This hatch closes the electronics bay of an outdoor robot, and rain must stay out.

Datum: x = 0 at the rear deck's edge, running forward; y from the centreline.
- Opening: x 0 to 158, y ±165 mm.
- A trough that carries water away enters from the front edge. Its head is at x = 93 and its inside is ±47 mm wide. It must stay open, and drips off the hatch must fall into it.
- M6 threads at x = 10, 74 and 138 with y ±151.5; x = 10 with y 0 and ±76; x = 144.5 with y ±64; x = 86.5 with y 0.
- Rings 2 mm high on each screw set the gap over a 3 mm foam seal, about 20 mm wide at the rear and 8 mm along the front edge. Squeezed, the foam pushes back with 0.06 MPa. It must stay squeezed by 30% everywhere.
- Hands touch the edges at service.
- Yearly need: 40.

The seal decides the plate. Foam 3 mm thick in a 2 mm gap is squeezed by 33%, so the plate may bow only 0.1 mm between screws before it falls under 30%.

I cut it from 2.5 mm 5052 sheet. Along the rear edge a 20 mm strip over the 76 mm pitch carries 1.2 N/mm and bows wL⁴/384EI = 0.06 mm. The front pitch is 88 mm, but the narrower seal there bows such a strip by only 0.04 mm. So the plate needs no stiffening folds and stays a flat laser blank.

It measures 157 x 330 mm, which leaves 0.5 mm at each seam. The notch is 94 mm wide like the trough and starts at x = 101, 8 mm past the trough's head. Water running off that edge lands in the trough, not on the seal's seat.

The twelve holes are 7 mm for M6, so they still line up with threads in a welded hull. The cut edges are broken by 0.3 mm before painting.

The model, in CadQuery:

```python
"""Rear hatch. Here x = 0 lies 298 mm ahead of the rear deck's edge, which is at PLINTH_X; z = 0 is the plate's underside."""

import cadquery as cq

SIDES = (-1, 1)  # right, left
CLEAR = {3: 3.4, 4: 4.5, 5: 5.5, 6: 6.6, 8: 9, 10: 11}
HULL_Y = 165
SIDE_T = 6
HATCH_T = 2.5
INNER_Y = HULL_Y - SIDE_T
STEP_X = -140
LEDGE = 15
PLINTH_X = -298
LEDGE_Y = INNER_Y - LEDGE / 2
REAR_SCREWS = (-288, -224, -160)
SLOT_Y = 47
TROUGH_X = -205
TROUGH_LEDGE_X, CROSS_SCREWS = TROUGH_X + 0.95, (-76, 0, 76)
HATCH_LUG = (STEP_X - SIDE_T - LEDGE / 2, 64)
REAR_HATCH_SCREWS = [*[(x, s * LEDGE_Y) for x in REAR_SCREWS for s in SIDES], *[(REAR_SCREWS[0], y) for y in CROSS_SCREWS], *[(HATCH_LUG[0], s * HATCH_LUG[1]) for s in SIDES],
                     (TROUGH_LEDGE_X - LEDGE / 2, 0)]  # close enough to keep the foam squeezed by 30% all round


def oblong(us, vs, radius):
    """A plate of the hatch's thickness with rounded corners."""
    return (
        cq.Workplane("XY")
        .box(us[1] - us[0], vs[1] - vs[0], HATCH_T, centered=False)
        .edges("|Z")
        .fillet(radius)
        .translate((us[0], vs[0], 0))
    )


xs = (PLINTH_X, STEP_X)
screws = REAR_HATCH_SCREWS
notch = (TROUGH_X + 8, 0)

holes = cq.Workplane("XY").pushPoints(screws).circle((CLEAR[6] + 0.4) / 2).extrude(HATCH_T)

plate = (
    oblong((xs[0] + 0.5, xs[1] - 0.5), (-HULL_Y, HULL_Y), 2)
    .cut(oblong(notch, (-SLOT_Y, SLOT_Y), 6))
    .cut(holes)
)

result = plate
```
